The hand controls of a driverless vehicle need a panel, which also has to cover the loose turn of leads above its steered wheel.

X and Y are from the steering axis, with Y toward the mast; Z is from the chassis top. Up to Z 55, the leads fill X ±150 from Y -112 to 125, and from there to Y 250 only X -155 to -105. Four M5 spacers, 70 mm high, stand at X ±172, Y -95 and 248.

Fit six devices for 22 mm holes, 40 mm deep (key switch, three buttons, a socket, and a sounder 50 mm wide), and an isolator 60 mm square and 42 mm deep with a 38 mm knob, held from above by two M5 screws 64 mm apart on a diagonal. When the lift is down, its platform covers everything up to Y 79 and comes down to Z 95. Lifting eyes and a chain limit you to X ±230 and Y 270.

People use it standing. One per vehicle, 40 a year.

The panel is a shallow tray of 2 mm DC01, laser-cut and folded down on four sides. The folds stiffen the top, so pressing a button does not flex it, and they close the space round the leads. It measures 380 x 395 mm and sits on the four spacers, with its top at Z 72. That leaves 20 mm under the lowered platform after the screw heads. The skirts stop 1 mm above the chassis, so they never carry the weight.

All controls are in the rear part, from Y 155 on, where the platform never covers them. Key switch and buttons form one row at Y 230, 40 mm apart; socket and sounder sit 50 mm in front of them. The isolator has its own place at X 130, with a 40 mm hole for its knob.

Powder coat finishes it, after the cut edges have had a 0.3 mm chamfer for people's hands. Four screws free it with all its controls. Two of them lie under the lowered platform, so the lift must first be raised and set on its service props.

The part in build123d (millimetres):

```python
"""Console. Y counts from the vehicle's middle and Z from the floor: the steering axis is at Y 520, the chassis top at Z 365."""

import math
from functools import cache
from build123d import *

def both(v):
    return (-v, v)


def grid(us, vs):
    return [(u, v) for u in us for v in vs]


def circle(d, count, start=0):
    return [(d / 2 * cos(start + k * 360 / count), d / 2 * sin(start + k * 360 / count)) for k in range(count)]


def sin(degrees):
    return math.sin(math.radians(degrees))


def cos(degrees):
    return math.cos(math.radians(degrees))


CLEAR = {3: 3.4, 4: 4.5, 5: 5.5, 6: 6.6, 8: 9, 10: 11, 12: 13.5}  # ISO 273 medium
edge_break = 0.3  # on cut outlines that a hand meets; sheet too large for the tumbler is dressed so at the bench before it is coated
top_z = 365
skin_t = 2
console_x, console_ys, pillar_l, pillars = 190, (390, 785), 70, grid(both(172), (425, 768))
console_z = top_z + pillar_l + skin_t
lead_holes = grid(both(130), [745])
control_hole = 22.5
controls = {"Key switch": [(-60, 750)], "Push button": grid((-20, 20, 60), [750]), "Pendant socket": [(-45, 700)], "Horn": [(25, 700)]}  # the buttons: reset, bumper override, brake release
isolator_knob = 38
isolator_screws = circle(64, 2, 45)
X, Y, Z = Vector(1, 0, 0), Vector(0, 1, 0), Vector(0, 0, 1)
ACROSS = Plane((0, 0, 0), x_dir=X, z_dir=-Y)  # sketch in X and Z
HANGING = (Align.CENTER, Align.CENTER, Align.MAX)


def drilled(places, d, depth):
    with Locations(*places):
        Cylinder(d / 2, depth, align=HANGING, mode=Mode.SUBTRACT)


def block(xs, ys, zs, mode=Mode.ADD):
    with Locations(Pos(*[sum(v) / 2 for v in (xs, ys, zs)])):
        Box(*[abs(b - a) for a, b in (xs, ys, zs)], mode=mode)


def bent(outside, t, r):
    """Section of bent sheet: its outer mould line, which turns clockwise, its thickness and its inside radius."""
    points = [Vector(p) for p in outside]
    inward = [(b - a).normalized().cross(Z) for a, b in zip(points, points[1:])]
    inside = [p + (m + n) * (t / (1 + m.dot(n))) for p, m, n in zip(points, inward[:1] + inward, inward + inward[-1:])]
    with BuildSketch() as section:
        Polygon(*points[::-1], *inside, align=None)
        for corners, radius in ((points, r + t), (inside, r)):
            fillet([section.vertices().sort_by_distance(corner)[0] for corner in corners[1:-1]], radius)
    return section.sketch


def tray(x, ys, top, low, t):
    """Sheet folded down on four sides, in the open part; its ends close the corners."""
    near, far = ys
    bend = 2 * t + 1
    section = lambda a, b: bent([(a, low), (a, top), (b, top), (b, low)], t, t)
    extrude(ACROSS.offset(-(near + far) / 2) * section(-x, x), amount=(far - near) / 2 - bend, both=True)
    extrude(Plane.YZ * section(near, far), amount=x - bend, both=True)
    for y in (near, far - t):
        block(both(x), (y, y + t), (low, top - bend - t))


def break_edges(part, t, size, rims=()):
    """Chamfers the cut outline of a sheet t thick on both sides, and these rims of holes, in the open part; a size of 0 leaves it as cut."""
    normals = {}
    for face in part.faces():
        for edge in face.outer_wire().edges():
            normals.setdefault(edge, []).append(face.normal_at(edge @ 0.5))
    square = [edge for edge, pair in normals.items() if len(pair) == 2 and pair[0].dot(pair[1]) < 0.5]
    if size:
        chamfer([*(edge for edge in square if abs(edge.length - t) > 0.01), *rims], size)


isolator_at = lead_holes[1]


@cache
def make_console(edge=edge_break):
    with BuildPart() as part:
        tray(console_x, console_ys, console_z, top_z + 1, skin_t)
        drilled([Pos(*at, console_z) for places in controls.values() for at in places], control_hole, skin_t)
        drilled([Pos(*isolator_at, console_z)], isolator_knob + 2, skin_t)
        drilled([Pos(*at, console_z) for at in pillars + [(isolator_at[0] + x, isolator_at[1] + y) for x, y in isolator_screws]], CLEAR[5], skin_t)
        break_edges(part, skin_t, edge)
    return part.part


result = make_console()
```
